At the end of our robot arm a small motor rolls the tool flange. The part between them is yours, 3,000 a year. No cable passes this joint.

Measure from the seam in front of the motor's shell, z = 0, outwards positive. The motor's horn is Ø12 with its face at z = −12; it has four M2 threads on an 8.5 circle at 45° and a centre recess Ø3.9 × 1. Its centre screw is left out, so the horn floats on its spline. Two 25 × 32 × 4 bearings have their lower faces at −8.8 and −4.5, with inner rings Ø27.4 outside. An M25 × 0.5 nut, 2.8 high, closes them from above. The flange sits at z = 2.5, with holes for M2 on a 20.5 circle at 45°, a peg Ø2.3 × 2 at 292.5°, and centring beads that reach 1.6 down on Ø14.8.

The motor stalls at 0.45 N·m. A 10 N side knock may land on the tool face at z = 14. The horn must carry torque only.

The knock has a short lever here: from z = 14 to the middle of the bearing pair at −4.65 is 18.7 mm, so 10 N makes 0.19 N·m. The bearings take that, and this part has to seat them truly. I turn it from 6061-T6.

With no cable to guide, it stays a plain stepped shaft. A 12.4 mm boss meets the horn, with a 3.85 mm spigot in the horn's recess. Above it come a 27 mm shoulder, which touches only the inner ring, the 25 mm seat and the thread. The bearings have to slide over that thread, and a full 25.00 mm would stop a bearing whose bore is only 24.99. So I cut it to 6g, at most 24.98 mm, and draw it at 24.94. The top face stands 0.2 mm above the nut, so the flange lies on this part and not on the nut.

A 15 mm cup lets the horn's screws be driven from the front, with 6 mm of metal under their heads. The flange's beads centre in the same cup. Four M2 threads hold the flange, and a 2.5 mm hole for its peg allows only one position.

The part in FreeCAD (millimetres):

```python
"""Flange coupling."""

import math
import FreeCAD as App
import Part
from FreeCAD import Vector

BEARING_B = 4
DIAGONALS = (45, 135, 225, 315)


class ROLL:
    bore = 25
    races = (-8.8, -4.5)
    horn_z = -12
    horn_pcd = 8.5
    hub = 3.9
    drum = 12.4
    grip = 6
    cup = 15
    pcd = 20.5
    thread = 2
    pitch = 0.4
    angles = DIAGONALS
    peg = 292.5
    peg_d = 2.5
    top = 2.5


class NUT:
    relief = (0.8, 0.35)  # width and depth
    under = 0.3  # the relief starts so far under the upper bearing's face


THREAD_ALLOWANCE = 0.06  # the nut's thread is cut so much under its diameter (6g), so that the bearings slide over it
LAND = (1, 0.2)  # of a shoulder or nut, so that it touches only an inner ring: width and height


class SPOOL:
    flange = 0.8  # thickness of the shoulder under its land


class HORN_SPIGOT:  # centres a coupling in its horn
    height = 0.8
    play = 0.05


TAP_DEPTH, DRILL_DEPTH, PEG_H, HORN_PLAY = 4.6, 5.6, 2, 0.2  # HORN_PLAY: round the horn's screws


def polar(d, angles):
    return [(d / 2 * math.cos(math.radians(a)), d / 2 * math.sin(math.radians(a))) for a in angles]


def holes(spots, d, start, end):
    return [Part.makeCylinder(d / 2, abs(end - start), Vector(x, y, min(start, end))) for x, y in spots]


def turned(points):
    """A profile of (radius, z), revolved about z."""
    outline = [Vector(r, 0, z) for r, z in points]
    face = Part.Face(Part.makePolygon(outline + outline[:1]))
    return face.revolve(Vector(0, 0, 0), Vector(0, 0, 1), 360)


def spool_top(size):
    """The underside of the shoulder."""
    return size.races[0] - LAND[1] - SPOOL.flange


def nut_z(size):
    return size.races[1] + BEARING_B


def coupling_profile(size):
    """Outside, as (radius, z) from the top face down: the nut's thread, its relief, the bearings' seat (g6, so that the nut can move an inner ring),
    shoulder, boss and spigot."""
    thread, seat, land, under = (size.bore - THREAD_ALLOWANCE) / 2, size.bore / 2 - 0.005, size.bore / 2 + LAND[0], spool_top(size)
    root, relief, shoulder = thread - NUT.relief[1], nut_z(size) - NUT.under, size.races[0]
    spigot, tip = (size.hub - HORN_SPIGOT.play) / 2, size.horn_z - HORN_SPIGOT.height
    return [(root, size.top), (thread, size.top - NUT.relief[1]), (thread, relief + NUT.relief[0]), (root, relief + NUT.relief[0]), (root, relief), (seat, relief),
            (seat, shoulder), (land, shoulder), (land, under), (size.drum / 2, under), (size.drum / 2, size.horn_z), (spigot, size.horn_z), (spigot, tip + 0.2), (spigot - 0.2, tip)]


size = ROLL

top, bore, floor, profile = size.top, size.cup / 2, size.horn_z + size.grip, coupling_profile(size)
part = turned([(0, floor), (bore, floor), (bore, top - 0.3), (bore + 0.3, top), *profile, (0, profile[-1][1])])
part = part.cut(holes(polar(size.horn_pcd, DIAGONALS), size.thread + HORN_PLAY, size.horn_z, floor))
part = part.cut(holes(polar(size.pcd, size.angles), size.thread, top, top - TAP_DEPTH))
part = part.cut(holes(polar(size.pcd, size.angles), size.thread - size.pitch, top, top - DRILL_DEPTH))
part = part.cut(holes(polar(size.pcd, [size.peg]), size.peg_d, top, top - PEG_H - 1))

result = part
Part.show(result)
```
